Inside a robot joint's brake, a toothed steel ring slips between two friction faces. One face is the hub's flange. You are designing the other: it must turn with the hub yet slide along it.

The datum is the hub's axis. The hub is 37 mm in diameter with two flats 35 mm apart. A wave spring, 38 mm inside and 47 mm outside, presses on one side with 270 N when squeezed to 2 mm. The toothed ring lies on the other side, its friction band reaching to radius 25. Spring and part together have 4.5 mm of length. A fixed brake pin comes down as far as the part's friction face, its nearest edge at radius 26.5.

Count on a friction of 0.15, so this face carries about 0.9 Nm. The shaft runs at up to 3,030 rpm; slipping happens only in a hard stop. 1,200 a year.

The part is a flat washer with a keyed bore, so I cut it by laser from phosphor bronze sheet, which pairs well with a steel ring when it slips. No further machining is needed, but every edge must be deburred on both sides: a burr would hold the friction face off the steel ring or catch on the hub.

The spring takes 2 mm of the 4.5 mm available, which leaves a 2.5 mm thickness. The outside is 50 mm: that covers the whole friction band and the spring, and stays 1.5 mm inside the brake pin.

The bore follows the hub with 0.1 mm of play all round, 37.2 mm in diameter and 35.2 mm across the flats, so the spring can push it along freely. Each hub flat is 12 mm wide, so the torque bears about 6 mm from its middle: 0.9 Nm / (2 × 0.006 m) = 75 N on each flat. That is light for a 2.5 mm edge, and no separate key is needed.

The model, in FreeCAD:

```python
"""Large preload ring."""

import math

import FreeCAD as App
import Part
from FreeCAD import Vector

brake_z = (-12, -10, -7.5, -4.5, -2)
hub_r = 18.5
hub_flat = 17.5
brake_r = 25
CLUTCH_PLAY = 0.1

height = brake_z[2] - brake_z[1]

# Round bore with two flats, at +y and -y
bore_r = hub_r + CLUTCH_PLAY
y = hub_flat + CLUTCH_PLAY
x = math.sqrt(bore_r**2 - y**2)
bore_outline = Part.Wire([
    Part.LineSegment(Vector(-x, -y, 0), Vector(x, -y, 0)).toShape(),
    Part.Arc(Vector(x, -y, 0), Vector(bore_r, 0, 0), Vector(x, y, 0)).toShape(),
    Part.LineSegment(Vector(x, y, 0), Vector(-x, y, 0)).toShape(),
    Part.Arc(Vector(-x, y, 0), Vector(-bore_r, 0, 0), Vector(-x, -y, 0)).toShape(),
])
bore = Part.Face(bore_outline).extrude(Vector(0, 0, height))

plate = Part.makeCylinder(brake_r, height)
preload = plate.cut(bore)

result = preload
Part.show(result)
```
